This is the work surface of a mobile welding table, 1200 x 800 mm, on which parts weighing up to 300 kg in all are spread and clamped. Clamps need 28 mm holes (+0.2) on a 100 mm grid centred on the top, 12 by 8, with one more in the middle of each square; the sides need the same holes at 100 mm pitch, 32 mm below the surface, and 8 mm stop-rail holes at ±120 and ±420 mm (long sides) or ±130 and ±280 mm (short). Underneath, it rests on two ribs 10 mm wide at 125 mm either side of the long centre line, each with seven M5 threads at 167 mm pitch, and on four posts with M5 threads at 530 and 286 mm from the centre. Nothing may stand above the surface, which sees spatter and grinding. We need 1,000 a year.

The surface and the pierced sides come from one 4 mm sheet of S235, laser-cut with all its clamping holes and bent down on four sides. Between ribs 250 mm apart, 300 kg spread evenly bends a plain 4 mm strip by only about 0.15 mm, so the ribs can do the long span and the sheet stays light. Beyond the ribs, the skirts stiffen its long edges.

The skirts are 64 mm deep. That puts the side holes at mid-depth, with 10 mm between each hole and the bend, so bending doesn't pull them oval. The inside bend radius is 4 mm, one thickness. Bends stop short of the corners, and the skirts meet edge to edge there for a weld.

Clamping holes are cut at 28.1 mm, the middle of the tolerance. The finish is phosphate, because a powder coat of 80 µm would take them below 28. The 18 screw holes are countersunk to 11.2 mm, which keeps the heads flush.

CAD program (CadQuery, mm):

```python
"""Top."""

import math

import cadquery as cq

TOP_L, TOP_W, TOP_T, SKIRT, BEND_R, CORNER_GAP = 1200, 800, 4, 64, 4, 0.3
CLAMP_D, PITCH = 28.1, 100  # weld table system 28: holes 28 +0.2
STOP_D, STOP_X, STOP_Y = 8, (-420, -120, 120, 420), (-280, -130, 130, 280)
RIB_Y = 125
RIB_SCREWS = [167 * i for i in range(-3, 4)]
SIDES = (-1, 1)
POSTS = [(i * 530, j * 286) for i in SIDES for j in SIDES]
TOP_SCREWS = [(x, s * RIB_Y) for s in SIDES for x in RIB_SCREWS] + POSTS

edge = BEND_R + TOP_T
result = (
    cq.Workplane("XY")
    .rect(TOP_L - 2 * edge, TOP_W - 2 * edge)
    .rarray(PITCH, PITCH, TOP_L // PITCH, TOP_W // PITCH)
    .circle(CLAMP_D / 2)
    .rarray(PITCH, PITCH, TOP_L // PITCH - 1, TOP_W // PITCH - 1)
    .circle(CLAMP_D / 2)
    .extrude(-TOP_T)
    .pushPoints(TOP_SCREWS)
    .cskHole(5.5, 11.2, 90)
)

for turn, length, width, stops in [(0, TOP_L, TOP_W, STOP_X), (90, TOP_W, TOP_L, STOP_Y)]:
    # the bend stops short of the corner
    y, z = edge - width / 2, -edge
    outer, inner = edge * math.sqrt(0.5), BEND_R * math.sqrt(0.5)
    bend = (
        cq.Workplane("YZ")
        .moveTo(y - edge, z)
        .threePointArc((y - outer, z + outer), (y, z + edge))
        .lineTo(y, z + BEND_R)
        .threePointArc((y - inner, z + inner), (y - BEND_R, z))
        .close()
        .extrude(length / 2 - edge, both=True)
    )
    # skirts meet edge to edge for the corner weld
    skirt = (
        cq.Workplane("XZ", origin=(0, -width / 2, -SKIRT / 2))
        .moveTo(0, -edge / 2)
        .rect(length - 2 * (TOP_T + CORNER_GAP), SKIRT - edge)
        .rarray(PITCH, PITCH, length // PITCH, 1)
        .circle(CLAMP_D / 2)
        .pushPoints([(x, 0) for x in stops])
        .circle(STOP_D / 2)
        .extrude(-TOP_T)
    )
    side = bend.union(skirt)
    for a in (turn, turn + 180):
        result = result.union(side.rotate((0, 0, 0), (0, 0, 1), a))
```
